The operator unscrews this cap by hand at every change of glue cartridge. It closes a barrel at 180 °C and up to 6 bar of air. Depths and heights are from the barrel's top end.

- Barrel: 48 bore, plain neck 51.9 across for 7.5 down, then M54 x 1.5 thread. A ring on it begins 19 down.
- Cartridge: 47 across, stands 15 above the barrel.
- A bracket behind limits the cap's radius to 31.
- Air pipe: G1/4, screwed in on top.
- Hand grip, heat-insulating, with a stepped recess from below: 52.4 across for 3.5, then 34 across to 12.5 deep. Two M4 screws, 24 apart, pull it down. It should touch the cap as little as possible.
- 300 a year.

Every working surface is round, so the cap is turned from 6061 bar; only the grip's holes and a vent are drilled afterwards. It is 58 mm across, 2 mm inside the bracket's limit.

Six turns of M54 x 1.5, 9 mm long, hold it. At 6 bar the air lifts it with 0.6 x π/4 x 52² ≈ 1,300 N. The thinnest wall, 1.8 mm at the thread's relief, carries that at 4 MPa, and at some 12 MPa at the vent's edge.

An O-ring of 1.5 mm cord seals on the plain neck, above the thread. Its groove lies in the cap, so the ring stays captive when the cap comes off, and the 1.2 mm gap squeezes it by a fifth. The barrel's end meets a shoulder, and the roof clears the cartridge by 3 mm.

Without a vent, the cap would not be safe to unscrew with air still in the barrel: the O-ring leaves the neck after two turns, but the air would then escape only slowly along the thread, and at the last turn up to 1,300 N could throw the cap off. So a 2.5 mm vent hole is drilled through the wall into the thread's relief, 7.5 mm below the barrel's top end; the relief is 3 mm high, which keeps the drill off the thread. The barrel holds at most 0.4 l, so at 6 bar 2.4 l of air must go. The hole's 4.9 mm², fed by 8 mm² of gap round the neck, passes some 4 l/s at first and lets trapped air out in about two seconds, while four turns still hold. It cannot empty the barrel while the air supply is on, so the operator must shut that off first; a hiss that doesn't die away means stop and shut it. The air comes out hot and sideways, 27 mm below the grip, so hands stay on the grip and the face away from the cap.

A 32 mm boss, 13 mm high, carries the grip on its top face only and holds the rim 0.5 mm clear. It also gives the air pipe 14 mm of thread.

The part in build123d (millimetres):

```python
"""Barrel cap. Origin: the middle of its lower edge, 18 below the barrel's top end; z points up."""

from build123d import *

def grid(us, vs):
    return [(u, v) for u in us for v in vs]


def pair(half, middle=0):
    return (middle - half, middle + half)


PITCH = {3: 0.5, 4: 0.7, 5: 0.8, 6: 1, 8: 1.25, 10: 1, 12: 1, 9.525: 25.4 / 24, 13.157: 25.4 / 19}
G_1_4 = 13.157
ADAPTOR_Z = 340
BARREL_D = 54
BARREL_BORE = 48
BARREL_L = 199
NECK_D = 51.9
ADAPTOR_FLOOR = 36
BARREL_Z = ADAPTOR_Z + ADAPTOR_FLOOR
SEAL_DEPTH = 1.2
RELIEF = 3
CAP_D = 58
CAP_Z = 557
CAP_H = 37
CAP_DEPTH = BARREL_Z + BARREL_L - CAP_Z
CAP_THREAD, CAP_BORE, CAP_GROOVE_D, CAP_SEAL_Z, CAP_ROOF, CAP_BOSS = 9, NECK_D + 0.1, NECK_D + 2 * SEAL_DEPTH, 15, 36, (32, 13)  # the roof clears the cartridge by 3
CAP_TOP, CAP_CROWN = CAP_H + CAP_BOSS[1], (52, 3)
CAP_STEPS = [(CAP_BOSS[0] - 1, CAP_TOP), (CAP_BOSS[0], CAP_TOP - 0.5), (CAP_BOSS[0], CAP_H + CAP_CROWN[1]), (CAP_CROWN[0], CAP_H + CAP_CROWN[1]), (CAP_CROWN[0], CAP_H), (CAP_D - 2, CAP_H)]
GRIP_SCREWS = grid(pair(12), [0])
CAP_VENT_D = 2.5  # less than the relief's height, so that the drill spares the thread
WAYS = {"+X": (1, 0, 0), "-X": (-1, 0, 0), "+Y": (0, 1, 0), "-Y": (0, -1, 0), "+Z": (0, 0, 1), "-Z": (0, 0, -1)}


def on(face, level, points=((0, 0),), frame=Location()):
    """Places on a face, each with its z pointing out of it; points give the other two of x, y, z."""
    k = "XYZ".index(face[1])
    return [frame * Location(Plane((*p[:k], level, *p[k:]), x_dir=(0, 1, 0) if k == 0 else (1, 0, 0), z_dir=WAYS[face])) for p in points]


CUT = Mode.SUBTRACT
SINKING = (Align.CENTER, Align.CENTER, Align.MAX)


def turned(profile, mode=Mode.ADD):
    """A profile of (diameter, z), revolved about z."""
    with BuildSketch(Plane.XZ) as half:
        Polygon(*[(d / 2, z) for d, z in profile], align=None)
    revolve(half.sketch, Axis.Z, mode=mode)


def drilled(places, d, depth):
    with Locations(*places):
        Cylinder(d / 2, depth, align=SINKING, mode=CUT)


def tapped(places, m, depth, blind=False):
    drilled(places, m, depth)
    if blind:
        drilled(places, round(m - PITCH[m], 1), depth + 2 * PITCH[m])


(low, high), land = pair(1, CAP_SEAL_Z), CAP_THREAD + RELIEF
socket = [(BARREL_D, 0), (BARREL_D, CAP_THREAD), (BARREL_D + 0.4, CAP_THREAD), (BARREL_D + 0.4, land), (CAP_BORE, land), (CAP_BORE, low), (CAP_GROOVE_D, low), (CAP_GROOVE_D, high), (CAP_BORE, high),
          (CAP_BORE, CAP_DEPTH), (BARREL_BORE, CAP_DEPTH), (BARREL_BORE, CAP_ROOF)]
with BuildPart() as cap:
    turned([*socket, (G_1_4, CAP_ROOF), (G_1_4, CAP_TOP), *CAP_STEPS, (CAP_D, CAP_H - 1), (CAP_D, 0)])
    tapped(on("+Z", CAP_TOP, GRIP_SCREWS), 4, 9.5, blind=True)
    drilled(on("+Y", CAP_D / 2, [(0, CAP_THREAD + RELIEF / 2)]), CAP_VENT_D, CAP_D / 4)  # lets trapped air out while the thread still holds

result = cap.part
```
